The load bed of a cargo robot has a railing along each side and a drop gate at each end. This part is the railing's top member. It also stops the gates and holds their latch pins.

Lengths are from the bed's middle, heights from the tops of the posts.

- Three steel posts, 20 mm square, stand at 0 and ±578 mm.
- The shut gates' inner faces lie at ±590 mm, and should come to rest on this part.
- A 1.5 mm steel cap is welded into each end of this part, sunk 4 mm so that its weld stays clear of the gate.
- An 8 mm latch pin enters from outside at ±575 mm, at a height of 7 mm. It first passes through the gate's latch strap, which is 3 mm thick and stands 3 mm clear of this part's outer face. Its ball springs out behind the part, 30 mm from the pin's shoulder, which stands 6 mm outside the posts' outer faces.
- A 200 kg load leaning on a slope of one in three presses sideways with 620 N, spread over the length. Each pin takes up to 310 N.
- Weather, mud and hands. 400 a year.

A square tube suits posts, gate and pin alike: it stands flat on the 20 mm posts, gives the gate a flat end to meet, and is thin enough for the pin's ball to come out behind it. I take 20 by 20 by 1.5 mm S235 tube, sawn to 1,179.8 mm. That leaves 0.1 mm at each gate before coating.

Spread over two spans of 578 mm, the load bends the rail most over the middle post: 0.54 N/mm × 578² / 8 = 22 N m, which is under 40 MPa.

The latch holes are 8.2 mm and pass through both side walls, 3 mm below the tube's centre line. They are drilled in a jig after welding, so that rail and strap line up. Each pin bears on two walls, 18.5 mm apart, but the strap pulls on it 4.5 mm outside the rail, which is 23.75 mm from the inner wall. The outer wall thus takes 310 N × 23.75 / 18.5 = 398 N, and 398 N / (8 × 1.5 mm²) = 33 MPa, which is little for S235.

The part in CadQuery (millimetres):

```python
"""Top rail: z runs along it from the bed's middle; y points down from its centre line, which lies 10 mm above the posts' tops."""

import cadquery as cq

TUBE, TUBE_WALL, TUBE_R = 20, 1.5, 2
BED_L = 1220
END_Y = (BED_L - TUBE) / 2
GATE_GAP = 1
POST_Y = END_Y - TUBE - 2 * GATE_GAP
RAIL_END = END_Y - TUBE / 2 - 0.1
STRAP_DROP = 3
LATCH_HOLE = 8.2
LATCH_PIN_Y = POST_Y - 3


def rounded_bar(width, radius, length):
    return cq.Workplane("XY").box(width, width, length).edges("|Z").fillet(radius)


def tube(length):
    bore = rounded_bar(TUBE - 2 * TUBE_WALL, TUBE_R - TUBE_WALL, length)
    return rounded_bar(TUBE, TUBE_R, length).cut(bore)


def pierce(piece, points, d, plane="XY", reach=300):
    """Through holes in the piece being built."""
    return piece.cut(cq.Workplane(plane).pushPoints(points).circle(d / 2).extrude(reach, both=True))


rail = tube(2 * RAIL_END)
rail = pierce(rail, [(STRAP_DROP, -LATCH_PIN_Y), (STRAP_DROP, LATCH_PIN_Y)], LATCH_HOLE, "YZ")

result = rail
```
